Each side of a spraying drone has a boom of carbon tube that swings to the rear. This part holds the tube and turns on a fixed bracket. One design must serve both sides.

Measured from the pivot's axis, x along the spread boom:
- The bracket's shelf is 30 mm wide and ends at x = 15, where its two corners are rounded to 14 mm. An M6 bolt clamps the part on it.
- The bracket's wall, across the boom, stands at x = -15.1. It should stop the boom when spread and when folded by 90 degrees.
- The tube is 20 mm outside with a 1 mm wall and lies on the x axis. It must be replaceable.
- The boom half weighs about 0.35 kg, centred some 0.6 m out; a hard landing triples that.
- Vibration, spray, daily rinsing.
- 600 a year.

The wall can do the work of two stops if the tongue's edges are made for it. The tongue is 30 mm wide with its edges 15 mm from the pivot. One rear corner is rounded to 15 mm and lets the boom swing back. The other is square and blocks it the other way. After 90 degrees the tongue's side lies flat on the wall. Turned over, the same piece suits the other side.

I mill it from 6061 and anodise it. The tongue is 9 mm thick. A landing bends it with 0.35 x 3 x 9.81 x 0.6 = 6.2 N m, or 19 MPa beside the 6.2 mm pivot hole.

The socket starts 18 mm from the pivot, so it clears the shelf by 3 mm both spread and folded. On the way it passes the shelf's rounded corner, which reaches 15.4 mm from the pivot, with 2.6 mm to spare; a square corner would reach 21.2 mm and jam it. It holds the tube over 38 mm. A slit and one M4 screw close it evenly on the thin carbon wall, and loosening the screw frees the tube.

CAD program (build123d, mm):

```python
"""Boom socket. Origin on its pivot. The tongue's square corner stops it open, its side folded; it is turned over for the left."""

import math
from collections import namedtuple
from build123d import *

CORE = {3: 2.5, 4: 3.3, 5: 4.2, 6: 5.0}
CLEAR = {3: 3.4, 4: 4.5, 5: 5.5, 6: 6.6}
LEAD_IN = 0.4
HEAD_ROOM = 8
Socket = namedtuple("Socket", "tube outside length depth lug reach screw_r screws rivet", defaults=[0])  # screws and rivet: from the mouth
RIVET_HOLE = 4.1
RIVET_SEAT = (8.5, 0.5)
LUG_ROOT_R, SLIT_W, SAW_D, SLIT_PAST, SLIT_RUN, SOCKET_PLAY = 6.5, 1.5, 50, 2, 16, 0.06
BOOM_TUBE = 20
BOOM_SOCKET, BOOM_SHOULDER = Socket(BOOM_TUBE, 26, 42, 38, 14, 21, 16, (10,)), 18
TONGUE_W = 30
TONGUE_T = 9
PIVOT_HOLE = 6.2
X, Y, Z = Vector(1, 0, 0), Vector(0, 1, 0), Vector(0, 0, 1)
ON_BASE = (Align.CENTER, Align.CENTER, Align.MIN)


def tan(degrees):
    return math.tan(math.radians(degrees))


def boss(d, at, along, length, draft=0, mode=Mode.ADD):
    """A round boss from a point along a direction; with draft it narrows that way."""
    with Locations(Plane(at, z_dir=along)):
        if draft:
            Cone(d / 2, d / 2 - length * tan(draft), length, align=ON_BASE, mode=mode)
        else:
            Cylinder(d / 2, length, align=ON_BASE, mode=mode)


def hole(d, at, along, depth, draft=0):
    boss(d, at, along, depth, draft, Mode.SUBTRACT)


def tapped(d, at, along, thread, drilled=0):
    hole(d, at, along, thread)
    if drilled:
        hole(CORE[d], at, along, drilled)


def lead_in(d, at, along, size=LEAD_IN):
    hole(d + 2 * size, at, along, size + 0.1, 45)


def outline(points, plane=Plane.XY):
    """A sketch of one polygon, facing along its plane's normal."""
    turn = sum(a[0] * b[1] - a[1] * b[0] for a, b in zip(points, [*points[1:], points[0]]))
    with BuildSketch(plane) as sketch:
        Polygon(*(points if turn > 0 else points[::-1]), align=None)
    return sketch.sketch


def near(shapes, *points):
    return [min(shapes, key=lambda shape: shape.distance_to(Vector(*point))) for point in points]


def on_circle(vertices, r, centre=(0, 0)):
    return [v for v in vertices if abs(math.hypot(v.X - centre[0], v.Y - centre[1]) - r) < 1e-3]


def socket_section(s):
    with BuildSketch() as sketch:
        Circle(s.outside / 2)
        Rectangle(s.reach, s.lug, align=(Align.MIN, Align.CENTER))
        fillet([v for v in on_circle(sketch.vertices(), s.outside / 2) if v.X > 0 and abs(v.Y) > 1], LUG_ROOT_R)
    return sketch.sketch


def saw_centre(s):
    """Where the slitting saw stops: toward the lug, and along the socket from its root."""
    return s.tube / 2 - SLIT_PAST + SAW_D / 2, s.length - SLIT_RUN


def tube_socket(root, s):
    """A slit socket that grips a tube. root: its z points to the mouth, its x to the lug; the screws go in along its -y."""
    at = root.from_local_coords
    extrude(root * socket_section(s), s.length, root.z_dir)
    hole(s.tube + SOCKET_PLAY, at((0, 0, s.length)), -root.z_dir, s.depth)
    lead_in(s.tube + SOCKET_PLAY, at((0, 0, s.length)), -root.z_dir)
    out, along = saw_centre(s)
    with BuildSketch(Plane(at((out, 0, along)), root.z_dir, root.y_dir), mode=Mode.PRIVATE) as slit:
        Circle(SAW_D / 2)
        Rectangle(SAW_D, SAW_D, align=(Align.MIN, Align.CENTER))
    extrude(slit.sketch, SLIT_W / 2, both=True, mode=Mode.SUBTRACT)
    for back in s.screws:
        middle = at((s.screw_r, 0, s.length - back))
        hole(HEAD_ROOM, middle + root.y_dir * s.lug / 2, root.y_dir, s.outside / 2)
        hole(CLEAR[4], middle, root.y_dir, s.lug)
        tapped(4, middle, -root.y_dir, s.lug)
    if s.rivet:
        seat = socket_rivet(root, s).position
        hole(RIVET_SEAT[0], seat, -root.x_dir, 2 * RIVET_SEAT[1])
        hole(RIVET_HOLE, seat, root.x_dir, s.outside / 2)


def socket_rivet(root, s):
    return Plane(root.from_local_coords((RIVET_SEAT[1] - s.outside / 2, 0, s.length - s.rivet)), z_dir=-root.x_dir).location


BOOM_ROOT = Plane((BOOM_SHOULDER, 0, 0), Y, X)

half = TONGUE_W / 2
with BuildPart() as part:
    with BuildSketch() as sketch:
        add(outline([(-half, -half), (BOOM_SHOULDER, -half), (BOOM_SHOULDER, half), (-half, half)]))
        fillet(near(sketch.vertices(), (-half, -half)), half)
    extrude(amount=TONGUE_T / 2, both=True)
    tube_socket(BOOM_ROOT, BOOM_SOCKET)
    hole(PIVOT_HOLE, (0, 0, -TONGUE_T), Z, 2 * TONGUE_T)

result = part.part
```
